One motor in the middle of a gantry bridge turns a pinion at each end. This shaft carries the torque from the middle to one end.

- It is held by two clamping hubs on the same axis, bored 32 mm and 35 mm deep. Their mouths face each other 441 mm apart.
- The hubs' diaphragms take up misalignment, so the shaft needs no bearing of its own.
- Speed 300 rpm, both directions. Peak torque 137 N m, if the other pinion happens to run free.
- The pinion's radius is 31.8 mm. Wind-up should cost no more than 0.3 mm at its teeth.

It runs open, in a dusty hall. 120 a year.

Torque loads the outside of a shaft most, so a tube suits. Precision tube of 35 mm with a 6 mm wall has 57% of a solid bar's weight and 81% of its stiffness. From the bottom of one bore to the bottom of the other is 441 + 2 × 35 = 511 mm. A shaft of that length would have no end play: one 0.8 mm too long, which general tolerances allow, would press on the diaphragms. So each end stops 1 mm short of the bottom of its bore, which makes 509 mm overall.

Both ends are turned to 31.97 mm, which slides into the 32 mm hubs and is gripped when they clamp. The turned length is 39 mm, of which 34 mm lies in the hub, so the shoulder stays 5 mm clear of the hub's mouth and the hub's position sets the shaft, not the shoulder.

The turned ends are the weakest place, with 4.5 mm of wall left. At 137 N m they see about 29 MPa of shear, which plain S235 carries easily. Wind-up between the hubs is 0.0064 rad, or 0.2 mm at the pinion's teeth.

Small chamfers ease the ends into the hubs. Blackening protects the steel without upsetting the fit.

The part in CadQuery (millimetres):

```python
"""Cross shaft."""

import cadquery as cq

LEAD_IN = 0.5
SLIDING = 0.03
RACK = 24
SHAFT_D = 32
SHOULDER_Z = 30
SHAFT_END = 78
PINION_HUB_L = 25
PINION_FACE = 26
RACK_PLANE = SHOULDER_Z + PINION_HUB_L + PINION_FACE / 2
TEE_HALF = 75
RACK_BAR_Y = 900
X_FLANGE_Y = RACK_BAR_Y - RACK / 2 - RACK_PLANE
STUB_END = 100
COUPLING_L = 98
COUPLING_GRIP = 35
COUPLING_Y = [TEE_HALF + SHAFT_END - COUPLING_GRIP + COUPLING_L / 2, X_FLANGE_Y - STUB_END + COUPLING_GRIP - COUPLING_L / 2]
END_PLAY = 1  # from each end of the shaft to the bottom of its bore
CROSS_SHAFT_L = COUPLING_Y[1] - COUPLING_Y[0] - COUPLING_L + 2 * (COUPLING_GRIP - END_PLAY)
CROSS_SHAFT_D, CROSS_SHAFT_WALL, CROSS_SHAFT_END = 35, 6, COUPLING_GRIP - END_PLAY + 5


def rod(d, low, high):
    """A rod along z with a chamfer on each end."""
    return (
        cq.Workplane("XY", origin=(0, 0, low))
        .circle(d / 2)
        .extrude(high - low)
        .faces("<Z or >Z")
        .edges()
        .chamfer(LEAD_IN)
    )


shaft = (
    rod(SHAFT_D - SLIDING, 0, CROSS_SHAFT_L)
    .union(rod(CROSS_SHAFT_D, CROSS_SHAFT_END, CROSS_SHAFT_L - CROSS_SHAFT_END))
    .faces("<Z")
    .workplane(origin=(0, 0, 0))
    .hole(CROSS_SHAFT_D - 2 * CROSS_SHAFT_WALL)
)

result = shaft
```
